On a bicycle's rim brake this arm takes the wire's end and presses one pad on the rim; there are two on each bicycle, 60,000 a year. From the pivot's centre, x away from the wheel and y up, it turns on a 7.92 mm steel journal with 13.2 mm between collar and washer; the pad's 6 mm post crosses it at y = 27 mm, must move 5 mm up and down and is held between 12.5 mm washers that aim it; the wire, 1.6 mm thick, comes in square to the arm at about y = 116 mm and is gripped under an M6 screw at (2, 112). A return spring's leg bears on it at (9.5, 66), 8 mm to the frame's side of its middle plane, and a full pull brings 320 N in the wire and up to 1.7 kN at the pad, in wet grit.

A lever with 1.7 kN near its pivot wants a wrought grain and a shape that follows the load, so I forge it in 6061-T6, with draft on both sides of a flat parting, then drill, mill and paint it. The bore and the boss's two faces are masked from the paint: a coat of 0.05 mm would take 0.1 mm from the bore, which has only 0.08 mm of play on the journal.

The pivot boss is 20 mm across and 13 mm thick, with an 8 mm bore. That leaves 0.2 mm of end play on the journal.

The pad's post sits in a slot 6.4 mm wide, between flat seats 15 mm apart. This is the weakest section. With the pad at its lowest, 320 x 94.5 = 30 N·m on about 210 mm³ gives 145 MPa, against a yield of 240.

Above the pad the load falls, so the arm thins to about 7.4 mm and a window takes out metal. At the top a groove 2 mm wide and 0.6 mm deep keeps the wire beside the M6 screw while its washer clamps it. A forged peg reaches back to the spring's leg.

CAD program (CadQuery, mm):

```python
"""Pinch arm."""

import math
import cadquery as cq

STUD_D = 8
STUD_COLLAR = (12, 6)
PAD_HOLE = 6.4
PAD_SETTING = 5
PAD_RECESS = 16
EYE_HOLE = 6
WIRE_GROOVE = (2, 0.6, 4.5)
ARM_T, ARM_TOP_T, ARM_TOP, ARM_PAD, PAD_SEAT, ARM_PEG, ARM_WINDOW = 13, 8, (2, 112), 27, 7.5, (9.5, 66), ((2.5, 43), (5.5, 55), 5)
ARM_BOSS = 20
ARM_Z = STUD_COLLAR[1] + ARM_T / 2


def outline(points):
    """A face from corners (x, y) or (x, y, radius)."""
    face = cq.Sketch().polygon([p[:2] for p in points + points[:1]])
    for x, y, radius in (p for p in points if len(p) == 3):
        face = face.reset().vertices(cq.selectors.NearestToPointSelector((x, y, 0))).fillet(radius)
    return face.reset()


def turned(profile):
    """A solid of revolution about z from corners (r, z)."""
    return cq.Workplane("XZ").placeSketch(outline(profile)).revolve(360, (0, 0, 0), (0, 1, 0))


def slab(corners, thick, edge, draft=4):
    """A plate with draft to both sides of z = 0."""
    half = cq.Workplane("XY").placeSketch(outline(corners)).extrude(thick / 2, taper=draft)
    return half.mirror("XY", union=True).faces("|Z").edges().fillet(edge)


def knob(d, z0, parting, z1, edge=1.5, draft=4):
    """A round boss with draft to both sides of its parting."""
    r0, r1 = (d / 2 - abs(z - parting) * math.tan(math.radians(draft)) for z in (z0, z1))
    return turned([(0, z0), (r0, z0, edge), (d / 2, parting), (r1, z1, edge), (0, z1)])


def arm_forging():
    x, y = ARM_TOP
    lower = [(-7, 0), (7, 0), (8.5, 20, 20), (8.5, 35, 20), (12, 52, 6), (6.5, 66, 3), (-2.5, 51, 20), (-8.5, 36, 10), (-8.5, 20, 20)]
    upper = [(-3, 38), (7, 38), (15.5, 70, 60), (x + 4.5, y), (x - 4.5, y), (4, 72, 50)]
    peg = turned([(0, -ARM_Z + 2), (1.9, -ARM_Z + 2, 0.8), (2.6, 0), (0, 0)])  # the spring's peg
    return (
        knob(ARM_BOSS, -ARM_T / 2 - 1, 0, ARM_T / 2 + 1, 1)
        .union(slab(lower, ARM_T - 1, 1.2))
        .union(slab(upper, ARM_TOP_T - 0.6, 1.2))
        .union(knob(13, -ARM_TOP_T / 2, 0, ARM_TOP_T / 2, 0.8).translate((x, y, 0)))
        .union(peg.translate((*ARM_PEG, 0)))
    )


def make_brake_arm():
    (x0, y0), (x1, y1), wide = ARM_WINDOW
    arm = arm_forging()
    arm = arm.cut(cq.Workplane("XY").circle(STUD_D / 2).extrude(ARM_T, both=True))
    for z in (-ARM_T, ARM_T / 2):
        arm = arm.cut(cq.Workplane("XY", origin=(0, 0, z)).circle((ARM_BOSS + 1) / 2).extrude(ARM_T / 2))
    arm = arm.cut(cq.Workplane("XY").center(*ARM_TOP).circle(EYE_HOLE / 2).extrude(ARM_T, both=True))

    # the wire lies in a groove under the pinch screw's washer
    groove = cq.Workplane("XY").box(16, WIRE_GROOVE[0], 2 * WIRE_GROOVE[1])
    arm = arm.cut(groove.translate((ARM_TOP[0], ARM_TOP[1] + WIRE_GROOVE[2], ARM_TOP_T / 2)))

    window = (
        cq.Workplane("XY")
        .center((x0 + x1) / 2, (y0 + y1) / 2)
        .slot2D(math.hypot(x1 - x0, y1 - y0) + wide, wide, math.degrees(math.atan2(y1 - y0, x1 - x0)))
        .extrude(ARM_T, both=True)
    )
    arm = arm.cut(window)

    for z0, z1, d in ((-PAD_SEAT, PAD_SEAT, PAD_HOLE), (PAD_SEAT, 20, PAD_RECESS), (-20, -PAD_SEAT, PAD_RECESS)):
        pad_slot = cq.Workplane("YZ", origin=(z0, ARM_PAD, 0)).slot2D(2 * PAD_SETTING + d, d).extrude(z1 - z0)
        arm = arm.cut(pad_slot)
    return arm


result = make_brake_arm()
```
